- Covers batteries and ballast on the front deck of a wrapping robot. One person lifts it off without tools; under 4 kg.
- Datum: deck surface, at the centre of the deck's round nose, 360 mm radius. The straight sides run back from there, 720 mm apart.
- Rear: cabinet fronts stand 180 mm behind the datum and close that side.
- Pegs: 12 mm across, 40 mm high, at 120 mm behind and 349 mm to each side, and at 349 mm ahead. All stay inside the cover. Two ABS cleats, 60 mm wide and 12 mm thick, are made apart and glued inside the side walls; their 13 mm slots, open below, drop over the side pegs.
- Contents: cables up to 315 mm high near the rear, ballast 200 mm high out to 330 mm on the right.
- A folded tiller passes over the nose: stay below 345 mm at the front rim, rising inward at 45 degrees.
- Two bought recessed pulls, two screws 96 mm apart, one on each side.
- Knocks from pallets and hands. 300 a year.

This is a large, shallow-curved shell in small numbers. An injection mould of this size would never be paid back by 300 a year, and folded steel can't follow the round nose cheaply. I vacuum-form it from 7 mm ABS sheet over one raised tool. The draw stretches 0.56 m² of sheet to about 1.37 m², 2.4 times its area, which leaves walls of about 3 mm on average. The shell weighs about 2.7 kg and takes knocks well.

The walls follow the deck's edge and lean in by 1 degree, so the shell comes off the tool. It is formed with a rear wall, which is then trimmed away 2 mm short of the cabinets. The roof is 388 mm high at the rear, over the cables, and falls to 326 mm at the nose, under the tiller. It also slopes a little to both sides, and its upper edges are rounded to 14 mm.

Each side has two 6 mm holes for its pull. The rim simply stands on the deck. The pegs alone would let the shell slide forward when the robot brakes, as its rear is open; the two glued cleats hold it by the side pegs, and must be in before it is used.

The model, in FreeCAD:

```python
"""Battery cover. x runs forward from the robot's rear axle, y to the left, z up from the floor; the brief's datum is at (520, 0, 280)."""

from math import cos, hypot, radians, sin, tan
import FreeCAD as App
import Part
from FreeCAD import Vector

NOSE_X = 520
HALF = 360
DECK_Z = 280
CAB_Y = 146
COVER_REAR, COVER_TOP, COVER_SIDE, COVER_NOSE, COVER_CREST, COVER_EDGE = 342, 668, 650, 606, 550, 14
COVER_WALL = 3
COVER_DRAFT = 1  # upright walls lean in
GRIP_X, GRIP_Z, GRIP_PITCH = 418, 515, 96
SIDES = (1, -1)


def lean(z):
    """How far the upright walls have come in at that height."""
    return (z - DECK_Z) * tan(radians(COVER_DRAFT))


def bend(before, corner, after, r):
    """The arc that rounds a corner, with its start and end."""
    a, b = (before - corner).normalize(), (after - corner).normalize()
    half = a.getAngle(b) / 2
    start, end = corner + a * (r / tan(half)), corner + b * (r / tan(half))
    middle = corner + (a + b).normalize() * (r / sin(half) - r)
    return Part.Arc(start, middle, end).toShape(), start, end


def cover_body(wall):
    """The grey cover's shape, so far inside its skin, carried on behind its rear edge."""
    rear, r, wide, far, top = COVER_REAR - 50 + wall, HALF - wall, HALF + 40, NOSE_X + HALF + 70, COVER_TOP - wall
    side = top - (COVER_TOP - COVER_SIDE) * (wide - CAB_Y) / (HALF - CAB_Y)
    nose = COVER_TOP - (COVER_TOP - COVER_NOSE) * (far - COVER_CREST) / (NOSE_X + HALF - COVER_CREST)

    # straight sides, then a half cone round the nose
    high = COVER_TOP + 10
    r_high = r - lean(high)
    section = Part.makePolygon([Vector(rear, -r, DECK_Z), Vector(rear, r, DECK_Z), Vector(rear, r_high, high),
                                Vector(rear, -r_high, high), Vector(rear, -r, DECK_Z)])
    body = Part.Face(section).extrude(Vector(NOSE_X - rear, 0, 0))
    front = Part.makeCone(r, r_high, high - DECK_Z, Vector(NOSE_X, 0, DECK_Z), Vector(0, 0, 1), 180)
    front.rotate(Vector(NOSE_X, 0, DECK_Z), Vector(0, 0, 1), -90)
    body = body.fuse(front).removeSplitter()

    # all above the roof goes, along the ridge
    low_right, low_left = Vector(200, -wide, side), Vector(200, wide, side)
    cab_right, cab_left = Vector(200, -CAB_Y, top), Vector(200, CAB_Y, top)
    right, right_start, right_end = bend(low_right, cab_right, cab_left, 400 - wall)
    left, left_start, left_end = bend(cab_right, cab_left, low_left, 400 - wall)
    around = Part.makePolygon([left_end, low_left, Vector(200, wide, COVER_TOP + 150),
                               Vector(200, -wide, COVER_TOP + 150), low_right, right_start])
    above_roof = Part.Wire([right, Part.makeLine(right_end, left_start), left] + around.Edges)

    ridge_start, ridge_end = Vector(200, 0, COVER_TOP), Vector(far, 0, nose)
    crest, crest_start, crest_end = bend(ridge_start, Vector(COVER_CREST, 0, COVER_TOP), ridge_end, 120)
    ridge = Part.Wire([Part.makeLine(ridge_start, crest_start), crest, Part.makeLine(crest_end, ridge_end)])
    body = body.cut(ridge.makePipeShell([above_roof], True, False))

    def on_roof_edge(v):
        out = hypot(max(v.X - NOSE_X, 0), v.Y)
        return v.Z > DECK_Z + 1 and abs(out - (r - lean(v.Z))) < 0.01

    roof = [e for e in body.Edges if all(on_roof_edge(v) for v in e.Vertexes)]
    return body.makeFillet(COVER_EDGE - wall, roof)


part = cover_body(0).cut(cover_body(COVER_WALL))
# the rim lies on the chassis' coat
part = part.common(Part.makeBox(600, 2 * HALF + 80, 500, Vector(COVER_REAR, -HALF - 40, DECK_Z + 0.1)))

for s in SIDES:
    out = Vector(0, s * cos(radians(COVER_DRAFT)), sin(radians(COVER_DRAFT)))
    for x in (GRIP_X - GRIP_PITCH / 2, GRIP_X + GRIP_PITCH / 2):
        grip = Vector(x, s * (HALF - lean(GRIP_Z)), GRIP_Z)
        part = part.cut(Part.makeCylinder(6 / 2, 11, grip - out * 10, out))

result = part
Part.show(result)
```
